An operator console stands on one short leg, 60 a year, and students push against its top with up to 300 N at 1,030 mm above the floor. The leg joins a foot plate 110 mm square and 10 mm thick to the underside of a second plate 141 mm higher; centred on the leg's axis, the foot has two M10 floor anchors 20 mm to either side, with Ø20 washers, and they are tightened from above through a Ø66 opening in the upper plate.

The anchors lie on the leg's own axis line and are reached from above, so the leg has to be hollow and wide enough to stand round them. Their washers reach 30 mm from the axis. A 60 mm tube with a 4 mm wall has only 26 mm inside, so I take 80 x 80 x 4 mm, which has 36.

It is S235 tube, sawn square to 141 mm and welded to both plates.

The push bends it at the foot with 300 x 1.02 = 306 N m. With a section modulus of about 28 cm³ that is 11 MPa, so the leg is stiff and its welds are lightly loaded. The anchors, close together, are the harder-worked part of this joint.

One Ø8 hole is drilled in the rear wall, 20 mm above the lower end.

The part in FreeCAD (millimetres):

```python
"""Console leg, drawn lying down: x runs up the leg from its lower end at x = 0, and +y is the rear."""

import FreeCAD as App
import Part
from FreeCAD import Vector

POST_FOOT_T = 10
CONSOLE_SILL = 163
CONSOLE_T = 2
CONSOLE_LEG = 80
LEG_PLATE = (200, 216, 10)


def rounded_bar(size, r, length):
    """A square bar along x, centred on the axis, with its long edges rounded."""
    bar = Part.makeBox(length, size, size, Vector(0, -size / 2, -size / 2))
    return bar.makeFillet(r, [e for e in bar.Edges if e.BoundBox.XLength > length / 2])


def drill(shape, origin, z_dir, d, depth):
    """A hole down from a place on a face whose outward normal is z_dir."""
    return shape.cut(Part.makeCylinder(d / 2, depth, origin, z_dir * -1))


SIDES = {"+y": (0, 1, 0), "-y": (0, -1, 0), "+z": (0, 0, 1), "-z": (0, 0, -1)}
LEG_TUBE = (CONSOLE_LEG, 4, 8)
section = LEG_TUBE
length = CONSOLE_SILL - CONSOLE_T - LEG_PLATE[2] - POST_FOOT_T
holes = [("+y", 20, 8)]

size, wall, r = section
part = rounded_bar(size, r, length).cut(rounded_bar(size - 2 * wall, r - wall, length))
for side, along, d in holes:
    z_dir = Vector(*SIDES[side])
    part = drill(part, Vector(along, 0, 0) + z_dir * (size / 2), z_dir, d, wall + 0.5)

result = part
Part.show(result)
```
